- Left hand of a toy robot: it turns freely at the wrist by hand, stays where it is put, and grips a 20 g prop.
- Datum, mm: the forearm's end face on its axis; x away from the body, y back, z up the forearm.
- The forearm closes round the wrist in two halves. Its end wall is 2 thick with a 10.3 hole. An O-ring, bore 10 and cord 2, lies inside that wall.
- A separate thumb, 7.6 wide and centred on y −6.3, turns about a line along y through x −8, z −6, and opens 30°. Its heels need a stop at about z −2.3.
- The thumb's pin is steel, 2 × 24. An O-ring of cord 1.5 lies in a seat 0.8 deep in its rear side.
- Falls onto hard floors. 50,000 a year.

The wrist must hold by friction, so a 10 mm neck carries a 14 mm flange about 1.6 mm beyond the forearm's end wall. That squeezes the 2 mm ring by some 20%, and the flange also keeps the hand in.

The thumb's pocket is 8.0 mm wide at the pin. With the play taken up, this leaves its ring 1.2 mm, again 20% of squeeze. A small ramp at the mouth leads the ring in. The pocket's roof stops the thumb at both ends.

The pin's hole is 1.96 mm, for a press fit, and ends about 1.2 mm short of the front face, so only one side shows it.

The hand is one ABS moulding, 25 mm wide, with fingers curled into a hook for the prop. A second pocket cores the thick palm. The tool parts along the palm and needs two slides, one of them for the pin's hole, which runs across the pull.

CAD program (CadQuery, mm):

```python
"""Left hand."""

import math
import cadquery as cq

sides = (1, -1)
wall = 2
draft = 1
pin_draft = 0.6


def lean(length, degrees=draft):
    return abs(length) * math.tan(math.radians(degrees))


def inset(corners, by):
    """The clockwise, convex outline with each side moved inward."""
    pts = [cq.Vector(*p[:2]) for p in corners]
    out = []
    for k, p in enumerate(pts):
        m, n = (cq.Vector(0, 0, -1).cross(d).normalized() for d in (p - pts[k - 1], pts[(k + 1) % len(pts)] - p))
        q, r = p + (m + n) * (by / (1 + m.dot(n))), (*corners[k], 0)[2]
        out.append((q.x, q.y, r and r - by))
    return out


def profile(corners):
    """A side view with corners (x, z) or (x, z, radius), extruded across the hand."""
    body = cq.Workplane("XZ", origin=(0, 15, 0)).polyline([p[:2] for p in corners]).close().extrude(30)
    for x, z, *r in corners:
        if r and r[0]:
            body = body.edges(cq.selectors.NearestToPointSelector((x, 0, z))).fillet(r[0])
    return body


def slab(y0, y1, z0, z1, root, tip, taper=draft):
    """A rectangle at x = root, extruded to x = tip and narrowing on the way."""
    plane = cq.Plane((root, (y0 + y1) / 2, (z0 + z1) / 2), (0, 1, 0), (tip - root, 0, 0))
    return cq.Workplane(plane).rect(abs(y1 - y0), abs(z1 - z0)).extrude(abs(tip - root), taper=taper)


ring_gap = 1.6  # O-rings (bore, cord), squeezed 20% once a joint's play is taken up, give the hand-set joints their friction
wrist_d, wrist_flange_d = 10, 14
hand_half = 12.5
hand_back = [(8, -0.5), (7.6, -18), (5, -27, 10), (-4, -35, 8), (-17.5, -36.1)]
hand_palm = [(-17.5, -33.3), (-9, -30, 6), (-4.5, -23, 8), (-4, -12, 2), (-12, -9.5, 2), (-12, -0.6)]
finger_root, finger_joint = (-18.3, -17.2), [(-1.4, -30.6), (10, -30.2), (10, -40), (-2.6, -40)]  # grooves across the fingers
hand_knuckle, thumb_pivot, thumb_pin_d, thumb_pin_length = (-7, -31.3), (-8, -6), 2, 24
thumb_y, thumb_width, palm_roof = -6.3, 7.6, -2.3
thumb_gap = 0.4


def hand_profile(t):
    return profile(inset([*hand_back, (-30, -36.1), (-30, 5), (8, 5)], t))


flange = wall + ring_gap - 0.05
part = profile([(0, -0.1), *hand_back, *hand_palm])
part = part.intersect(slab(-hand_half - 0.1, hand_half + 0.1, -45, 5, -22, 10, pin_draft))

wrist = (
    cq.Workplane("XZ")
    .polyline([
        (0, -1.5),
        (wrist_d / 2, -1.5),
        (wrist_d / 2, flange),
        (wrist_flange_d / 2, flange + 0.1),
        (wrist_flange_d / 2, flange + 1.6),
        (0, flange + 2),
    ])
    .close()
    .revolve(360, (0, 0, 0), (0, 1, 0))
)
part = part.union(wrist)
for s in sides:
    part = part.cut(slab(-2.4, 2.4, 0.6, flange + 0.4, s * 8, s))

cheek, mouth = thumb_y + thumb_width / 2 + thumb_gap, hand_palm[-1][0]
for y0, y1 in ((thumb_y - thumb_width / 2 - 0.3, cheek), (1, 10.4)):
    pocket = slab(y0, y1, -30, palm_roof + lean(13, pin_draft), -22, 8, pin_draft)
    part = part.cut(pocket.intersect(hand_profile(2.6)))
part = part.cut(
    cq.Workplane("XY", origin=(0, 0, -12))
    .polyline([(mouth - 0.4, cheek - 1), (mouth - 0.4, cheek + 0.7), (mouth + 1.2, cheek - 0.2)])
    .close()
    .extrude(palm_roof - 0.2 + 12)
)

grooves = [slab(y - 1.1, y + 1.1, -40, -18, 9, -23, pin_draft) for y in (-hand_half / 2, 0, hand_half / 2)]
for groove in grooves + [slab(-14, 14, *finger_root, 9, 5)]:
    part = part.cut(groove.cut(hand_profile(1)))
for s in sides:
    part = part.cut(slab(s * (hand_half - 0.8), s * 14, *finger_root, 9, -6, pin_draft))
part = part.cut(profile(finger_joint))

knuckle = cq.Solid.makeCone(
    3.6 / 2 + lean(1.4, 15),
    3.6 / 2,
    1.4,
    cq.Vector(hand_knuckle[0], -hand_half + 0.6, hand_knuckle[1]),
    cq.Vector(0, -1, 0),
)
part = part.union(cq.Workplane(obj=knuckle))

thumb_pin_hole = (
    cq.Workplane("XZ", origin=(thumb_pivot[0], 20, thumb_pivot[1]))
    .circle((thumb_pin_d - 0.04) / 2)
    .extrude(20 - (hand_half - thumb_pin_length + 0.2))
)
part = part.cut(thumb_pin_hole)

result = part
```
